Cables must pass a robot's driven wheel on their way from tail to nose, and on each side something has to carry them over the moving wheel arm. Up to 12 cables, 3 to 6 mm thick, lie there; allow 6.5 mm for each. Heights are from the floor, and distances outward from the outer face of an upright steel web. The web's top edge is 185 mm high over the wheel's axle and slopes down beyond 70 mm to each side. The arm rises to 168 mm at the top of its swing; its inner face is 22 mm out, and the wheel's inner face is 42 mm out. The run past the wheel is about 200 mm long. Two per robot make 600 a year.

The free space is a slot between web and wheel, 42 mm wide, so the cables lie in a shelf that hangs on the web. It is laser-cut from 2 mm S235 and bent twice, into a leg, a floor and an outer lip. The web itself closes part of the inner side: at its highest it stands 7 mm above the floor, about one layer of cables. Cable ties do the rest. No tie can pass round the tray, as its leg lies against the web, so the floor has three pairs of slots for them, 6 mm along the tray and 3 mm across: one pair in the middle and one 15 mm from each end, with the slots' middles 10 and 27 mm out from the web.

The floor's underside is at 176 mm, 8 mm above the arm at its highest. A tie up to 1.5 mm thick under the floor leaves 6.5 mm; its head belongs on top of the cables. The inside width is 35 mm, enough for five cables at 6.5 mm. The lip rises 24 mm, which holds three layers and so all twelve. Its outer face stays 5 mm from the wheel.

The leg hangs down the web, with two M5 screws 100 mm apart under the floor, where cables do not cover them. The length is 210 mm. Zinc plating protects the steel.

The part in build123d (millimetres):

```python
"""Cable tray, as it hangs on the robot's left: x outward from the robot's middle, with the web's outer face at 258; y along the robot from the wheel's axle; z up from the floor."""

from build123d import *

PLATE_T = 6
WEB_X = 252
CABLE_TRAY_Z, CABLE_TRAY_L, CABLE_TRAY_SCREWS = 178, 210, [(-50, 164), (50, 164)]
TIE_SLOT, TIE_SLOT_XS, TIE_SLOT_YS = (3, 6), (10, 27), (-90, 0, 90)  # across and along the tray; their middles, out from the web and along it
CLEAR = {3: 3.4, 4: 4.5, 5: 5.5, 6: 6.6, 8: 9, 10: 11}
X = Vector(1, 0, 0)
Z = Vector(0, 0, 1)


def at(origin, z=Z, x=None):
    return Plane(origin, x_dir=x, z_dir=z).location


def holes(d, places, depth=None):
    with Locations(*places):
        Hole(d / 2, depth)


def bent_section(path, t, r=None):
    """Sheet of thickness t to the left of a path (x, z) of square bends, each with an inside radius of r, or else t."""
    path = [Vector(p) for p in path]
    lefts = [Z.cross((b - a).normalized()) for a, b in zip(path, path[1:])]
    far = [p + (a if a == b else a + b) * t for p, a, b in zip(path, [lefts[0], *lefts], [*lefts, lefts[-1]])]
    with BuildSketch(Plane.XZ) as sketch:
        Polygon(*path, *far[::-1], align=None)
        for p, q, a, b in zip(path[1:], far[1:], lefts, lefts[1:]):
            inner, outer = (q, p) if a.cross(b).Z > 0 else (p, q)
            fillet(sketch.vertices().sort_by_distance(outer)[0], (r or t) + t)
            fillet(sketch.vertices().sort_by_distance(inner)[0], r or t)
    return sketch.sketch


CABLE_TRAY_PATH = [(WEB_X + 41, CABLE_TRAY_Z + 24), (WEB_X + 41, CABLE_TRAY_Z), (WEB_X + PLATE_T, CABLE_TRAY_Z), (WEB_X + PLATE_T, CABLE_TRAY_Z - 23)]

with BuildPart() as tray:
    extrude(bent_section(CABLE_TRAY_PATH, 2), CABLE_TRAY_L / 2, both=True)
    holes(CLEAR[5], [at((WEB_X + PLATE_T, y, z), X) for y, z in CABLE_TRAY_SCREWS], 5)
    with Locations(*[(WEB_X + PLATE_T + x, y, CABLE_TRAY_Z) for x in TIE_SLOT_XS for y in TIE_SLOT_YS]):
        Box(*TIE_SLOT, 10, mode=Mode.SUBTRACT)  # each pair takes a cable tie

result = tray.part
```
